The rear of a reach truck, 5.5 t laden, needs a skirt that takes knocks from posts and docks before the painted body does. Measured from the legs' rear ends, the truck's centreline and the floor, it wraps a 60 mm thick base plate lying 62.5 to 122.5 mm up, whose edge has corners of 129 mm radius centred 15 mm back and 476 mm out, then 30 mm flats and a tail arc of 1,577 mm radius; it meets the leg sides, whose outer faces are 620 mm out, and the body shell, 6 mm thick, whose outer face has corners of 141 mm radius on the same centres and whose lower edge is 222.5 mm up. A 30 mm tube rail also stands on it, 298 mm either side of centre and 95 mm up. One hundred a year, for smooth indoor floors.

This part has to be hit, so I make it thick rather than clever: 15 mm S235 plate, cut flat by laser, rolled to the plan and welded on. Mild steel dents without cracking and welds easily to the base plate.

Its inside follows the base plate's edge at 129 mm corner radius, so the 60 mm plate backs it all round. The outside comes to 144 mm radius and 620 mm from the centreline, flush with the legs and 3 mm proud of the shell. Its top is at 222.5 mm, where the shell begins, and its lower edge is 50 mm off the floor, which smooth concrete allows.

The developed length is about 1.43 m and the height 172.5 mm, which makes 29 kg, low down at the tail. A shallow arch, 25 mm high, is cut in the middle of the lower edge, which leaves 28 kg. The tube rail is welded straight to the face, as 15 mm needs no backing plate.

The model, in CadQuery:

```python
"""Bumper. x runs back, with the legs' rear ends at x = 335; y = 0 is the centreline and z = 0 the floor."""

from math import cos, radians, sin
import cadquery as cq

LOAD_D = 285
AXLE_Z = LOAD_D / 2
CHANNEL_W = 160
LEG_TOP = AXLE_Z + CHANNEL_W / 2
CORNER_X, CORNER_Y, SWEEP, LAND = 350, 476, 18, 30
REAR_R = (CORNER_Y - LAND * cos(radians(SWEEP))) / sin(radians(SWEEP))
REAR_X = CORNER_X + LAND * sin(radians(SWEEP)) - REAR_R * cos(radians(SWEEP))
SHELL_R = (135, 141)
BUMPER_R = (129, 144)
POST_X = CORNER_X - LAND / 2
TAIL_X = REAR_X + REAR_R + SHELL_R[1]
SKIRT_Z = 50


def mirrored(half):
    """Corners of an outline that is symmetric in its first coordinate, from one half."""
    return half + [(-u, v) for u, v in reversed(half)]


def polar(x, y, r, angle):
    """The point at a radius and an angle around (x, y)."""
    return x + r * cos(radians(angle)), y + r * sin(radians(angle))


def plan(r, z, front=0):
    """The body's plan at a corner radius, from x = front to the tail."""
    side = CORNER_Y + r
    middle = polar(CORNER_X, CORNER_Y, r, (90 + SWEEP) / 2)
    corner = polar(CORNER_X, CORNER_Y, r, SWEEP)
    rear = polar(REAR_X, 0, REAR_R + r, SWEEP)
    return (
        cq.Workplane("XY", origin=(0, 0, z))
        .moveTo(front, side)
        .lineTo(CORNER_X, side)
        .threePointArc(middle, corner)
        .lineTo(*rear)
        .threePointArc((REAR_X + REAR_R + r, 0), (rear[0], -rear[1]))
        .lineTo(corner[0], -corner[1])
        .threePointArc((middle[0], -middle[1]), (CORNER_X, -side))
        .lineTo(front, -side)
        .close()
    )


def wall(radii, z, front=0):
    """A rolled plate that follows the plan."""
    height = z[1] - z[0]
    inside = plan(radii[0], z[0], front - 1).extrude(height)
    return plan(radii[1], z[0], front).extrude(height).cut(inside)


# the arch in the middle of the lower edge
arch = (
    cq.Workplane("YZ", origin=(TAIL_X - 60, 0, 0))
    .polyline(mirrored([(193, SKIRT_Z - 10), (145, SKIRT_Z + 25)]))
    .close()
    .workplane(offset=80)
    .polyline(mirrored([(203, SKIRT_Z - 10), (152.5, SKIRT_Z + 25)]))
    .close()
    .loft()
)

result = wall(BUMPER_R, (SKIRT_Z, LEG_TOP), POST_X).cut(arch)
```
